The motor of a powered knee turns its screw through one pair of gears, running in grease in a closed pocket. Design the small gear on the motor's shaft. Its partner has 43 left-hand helical teeth of normal module 0.6, 20 degrees pressure angle and 13 degrees helix, 6 mm wide, and the shafts are 19.4 mm apart. The motor's shaft is 6 mm across with a 2 × 2 × 6 key standing 0.8 mm proud. Between the shaft's collar and the next bearing there are 10 mm, starting level with the partner's lower face, inside a bore of 19.6 mm. Peak torque is 0.9 N m, in both directions, at up to 12,400 rpm. The wearer hears it all day, so it should run quietly. 600 a year.

The centre distance settles the tooth count: 2 × 19.4 × cos 13° / 0.6 = 63 teeth in all, so 20 on this gear, with a right-hand helix. The teeth are thinned by 0.04 mm for backlash, as the drive reverses at every step.

At the pitch radius of 6.16 mm, 0.9 N m is 146 N. On the partner's 6 mm of width and a form factor of 0.32, that bends a tooth with about 127 MPa. Hardened 42CrMo4 has plenty in hand, and hardness is what the flanks need at this speed.

I make the gear 8.5 mm long, so that the whole 6 mm key lies inside it. A spacer sleeve of 6 × 8 × 1.5 mm fills the rest, up to the bearing's inner ring, as the helix pushes the gear along the shaft with up to 34 N, either way. The keyway is broached 1 mm deep and still leaves 1.3 mm under the tooth roots. Hobbing suits such small helical teeth, as the cutter runs straight out at both ends.

CAD program (build123d, mm):

```python
"""Motor pinion."""

import math
from build123d import *

BOND = 0.02
SMALL_BEARING = (6, 13, 5)
MODULE = 0.6
HELIX = 13
PINION_TEETH = 20
BACKLASH = 0.04
PINION_FACE = 8.5
KEY = 2
KEYWAY = 1
FAR = 300


def between(x=(-FAR, FAR), y=(-FAR, FAR), z=(-FAR, FAR)):
    """A block between these limits."""
    return Solid.make_box(x[1] - x[0], y[1] - y[0], z[1] - z[0], Plane((x[0], y[0], z[0])))


def turned(profile, at=Plane.XY):
    """A solid of revolution from (radius, height) points."""
    return Solid.revolve(Face(Wire.make_polygon([(r, 0, z) for r, z in profile])), 360, Axis.Z).moved(at.location)


def seat(d, deep, at, way, lip=0, beyond=0):
    """A bearing seat with its lead-in; a hole of diameter lip goes on for beyond."""
    rest = [(lip / 2, deep), (lip / 2, deep + beyond), (0, deep + beyond)] if lip else [(0, deep)]
    return turned([(0, 0), (d / 2 + 0.3, 0), (d / 2, 0.3), (d / 2, deep), *rest], Plane(at, z_dir=way))


PINION = (PINION_TEETH, 1, SMALL_BEARING[0], PINION_FACE)
pitch_r = lambda teeth: MODULE * teeth / 2 / math.cos(math.radians(HELIX))


def gear(teeth, hand, bore, face):
    """Helical involute teeth of 20 degrees and a keyed bore; hand is 1 for a right-hand helix."""
    pitch, pressure = pitch_r(teeth), math.atan(math.tan(math.radians(20)) / math.cos(math.radians(HELIX)))
    base, root, tip = pitch * math.cos(pressure), pitch - 1.25 * MODULE, pitch + MODULE
    involute = lambda a: math.tan(a) - a
    half = lambda r: math.pi / 2 / teeth - BACKLASH / 2 / pitch + involute(pressure) - involute(math.acos(min(base / r, 1)))
    at = lambda r, a: (r * math.cos(a), r * math.sin(a))
    with BuildPart() as wheel:
        with BuildSketch() as outline:
            with BuildLine():
                for middle in (2 * math.pi * k / teeth for k in range(teeth)):
                    flanks = [Spline(*(at(r, middle + s * half(r)) for r in (root, (root + pitch) / 2, pitch, (pitch + tip) / 2, tip))) for s in (-1, 1)]
                    ThreePointArc(flanks[0] @ 1, at(tip, middle), flanks[1] @ 1)
                    ThreePointArc(flanks[1] @ 0, at(root, middle + math.pi / teeth), at(root, middle + 2 * math.pi / teeth - half(root)))
            make_face()
        add(Solid.extrude_linear_with_rotation(outline.face(), (0, 0, 0), (0, 0, face), hand * math.degrees(face * math.tan(math.radians(HELIX)) / pitch)))
        add([seat(bore + BOND, face, (0, 0, face), (0, 0, -1)), between((0, bore / 2 + KEYWAY), (-KEY / 2, KEY / 2))], mode=Mode.SUBTRACT)
    return wheel.part


result = gear(*PINION)
```
